Two upright plates, one each side of a foam plane's pod, tie wing, motor and floor together. 8,000 a year; both sides should share one shape.

Positions are x from the nose and z from the belly, in mm. All joining plates are 2 thick.

- Spar, 8 × 8, passes through at x 240, z 107, and lifts with 28 N.
- Wing-bolt tongue on its support plate: 16 wide at x 221, z 99.5 to 103.5.
- Formers, x 199 to 201 and 294 to 296: tabs 14 high at z 40, and at the rear also z 80.
- Battery floor, z 24 to 26: tabs 12 long at x 158 and 184.
- Drawer rails: tabs 10 long at x 210 and 253, z 59; and at x 223 and 266, z 63.3.
- Motor deck: tab 14 long at x 279, z 111, rising aft 5°.
- A servo lead, laid in from above, crosses at x 261, z 106.
- Keep it light.

Nearly everything here is a slot in a known place, which suits 2 mm plywood cut by laser: the slots set the whole frame square while the glue dries, and a flat plate serves either side.

The spar's 28 N bears on 8 × 2 = 16 mm², or 1.8 MPa. Nearly 10 mm of wood stays above its hole, so the shear there is 28 / (2 × 9.85 × 2) = 0.7 MPa. The hole has 0.15 mm of play a side, for a spar that is pushed through by hand.

The tongue and its support plate share one slot. The lead gets a notch 6 mm wide, open at the top and down to z 103, so it drops in with its plug on.

Four windows, 34 mm long and 20 or 22 mm high, lighten the plate between the slots. Ahead of the front former the plate drops to a low arm that carries the battery floor.

CAD program (FreeCAD, mm):

```python
"""Side frame. Its x and y are the plane's x and z"""

import FreeCAD as App
import Part
from FreeCAD import Vector

PLY = 2
PLAY = 0.2  # of a tab in its slot
SPAR = 8
SPAR_X = 240
SPAR_Z = 107
LEAD_GROOVE_X = 261
FRAME_X = (130, 300)
FRAME_Z = 20
FLOOR_Z = 24
FLOOR_TABS = [(158, 12), (184, 12)]
FORMER_X = (199, 294)
FORMER_TABS = ([(40, 14)], [(40, 14), (80, 14)])
DRAWER_Z = 60
RAIL_X = 238
RAIL_TABS = [(-28, 10), (15, 10)]
RAIL_PLAY = 0.3
LUG_X = 221
LUG_Z = 101.5
LUG_W = 16
MOTOR_AT, THRUST_TILT = (374, 138), 5
BRACKET_DROP = 17.5
DECK_TAB = (-97, 14)
SOCKET_Z = 103
NOTCH_W = 6


def sloped(x, z, angle):
    """A datum on the centre plane, whose x rises aft by the angle."""
    return App.Placement(Vector(x, 0, z), App.Rotation(Vector(0, -1, 0), angle))


def at(plane, x=0, y=0, z=0):
    return plane.multVec(Vector(x, y, z))


THRUST = sloped(*MOTOR_AT, THRUST_TILT)
DECK = THRUST * App.Placement(Vector(0, 0, -BRACKET_DROP - PLY), App.Rotation())


def about(middle, size):
    return middle - size / 2, middle + size / 2


def flat(point):
    return point.x, point.z


def block(x, y, length, width, thick, turn=0):
    """A box centred on x and y, turned about its middle."""
    box = Part.makeBox(length, width, thick, Vector(x - length / 2, y - width / 2, 0))
    if turn:
        box.rotate(Vector(x, y, 0), Vector(0, 0, 1), turn)
    return box


def plate(corners, slots=(), windows=(), thick=PLY, radius=3):
    """A laser-cut plate: its corners; slots and windows as (x, y, length, width). Slots get their play here."""
    points = [Vector(x, y, 0) for x, y in corners]
    body = Part.Face(Part.makePolygon(points + points[:1])).extrude(Vector(0, 0, thick))
    cutters = []
    for x, y, length, width, *turn in slots:
        cutters.append(block(x, y, length + PLAY, width + PLAY, thick, *turn))
    for x, y, length, width in windows:
        window = block(x, y, length, width, thick)
        upright = [e for e in window.Edges if e.BoundBox.ZLength > thick / 2]
        cutters.append(window.makeFillet(min(radius, width / 3), upright))
    return body.cut(cutters)


RAIL_Z = (DRAWER_Z - PLY / 2, DRAWER_Z + PLY + RAIL_PLAY + PLY / 2)

ahead, behind = about(LEAD_GROOVE_X, NOTCH_W)
notch = [(behind, 119), (behind, SOCKET_Z), (ahead, SOCKET_Z), (ahead, 121)]
corners = [(FRAME_X[0], FRAME_Z), (FRAME_X[1], FRAME_Z), (FRAME_X[1], 113), (280, 116.5), *notch, (230, 121), (216, 112), (FORMER_X[0] - 3, 94), (FORMER_X[0] - 3, 58), (180, 46), (FRAME_X[0], 40)]
slots = [(x, FLOOR_Z + PLY / 2, length, PLY) for x, length in FLOOR_TABS]
slots += [(x + PLY / 2, z, PLY, length) for x, tabs in zip(FORMER_X, FORMER_TABS) for z, length in tabs]
slots += [(RAIL_X + way * x, z, length, PLY) for way, z in zip((1, -1), RAIL_Z) for x, length in RAIL_TABS]
slots += [
    (SPAR_X, SPAR_Z, SPAR + PLAY / 2, SPAR + PLAY / 2),
    (LUG_X, LUG_Z + PLAY, LUG_W + PLAY, 2 * PLY + 2 * PLAY),
    (*flat(at(DECK, DECK_TAB[0], 0, PLY / 2)), DECK_TAB[1], PLY, THRUST_TILT),
]
windows = [(x, 40, 34, 22) for x in (229, 269)] + [(x, 82, 34, 20) for x in (229, 269)]

result = plate(corners, slots, windows=windows)
Part.show(result)
```
